In a rover's tub, a right-angle gearbox bolts against the inner face of a 2.3 mm steel wall, which is too thin to hold its screws or centre it. This part backs the wall on the other side. Datum: gearbox axis and the wall's outer face.

- Gearbox pilot: 79.94 diameter, reaching 4.7 mm past the outer face
- Four M8 screws on a 100 mm square, reaching 7.7 mm past the outer face
- Openings in the wall: 82 mm for the pilot, 9 mm for the screws
- Peak torque 160 N m about the axis, and 2.4 kN across it
- A chain runs 23 mm out from the outer face; a sprocket hub of 52 mm comes in to 7.5 mm from it
- Joined for good to the mild steel wall
- Ten a year

The part must supply the thread and the centring that the thin wall can't. A plate of S235, 7.9 mm thick, gives the M8 screws about 7.7/1.25 = 6 turns of thread, and their tips end just inside it. Torque puts 160/(4 x 0.0707) = 570 N on each screw, and the 2.4 kN across the axis adds up to 2400/4 = 600 N. Together that is 1.2 kN at most, which is light for M8.

The outline is laser-cut, 132 x 124 mm with 12 mm corners, and the plate is welded to the wall. A laser edge is too rough for a pilot fit, so the bore is machined to 80 mm and the four holes are tapped. A 0.5 mm chamfer on the wall side leads the pilot in. The bore also lets the 52 mm sprocket hub dip into the plate's thickness, and the outer face stays 15 mm clear of the chain.

CAD program (CadQuery, mm):

```python
"""Motor bracket."""

import cadquery as cq

BRACKET_T = 7.94
BRACKET, GEARBOX_BOLTS, GEARBOX_PILOT = 132, 100, 80
BORE_LEAD = 0.5

bracket = (
    cq.Workplane("XY")
    .rect(BRACKET, BRACKET - 8)
    .extrude(BRACKET_T)
    .edges("|Z")
    .fillet(12)
)
bracket = bracket.cut(cq.Workplane("XY").circle(GEARBOX_PILOT / 2).extrude(BRACKET_T))
bracket = bracket.cut(
    cq.Workplane("XY")
    .rarray(GEARBOX_BOLTS, GEARBOX_BOLTS, 2, 2)
    .circle(4)  # M8
    .extrude(BRACKET_T)
)
bracket = (
    bracket.faces("<Z")
    .edges("%CIRCLE")
    .edges(cq.selectors.RadiusNthSelector(-1))
    .chamfer(BORE_LEAD)
)

result = bracket
```
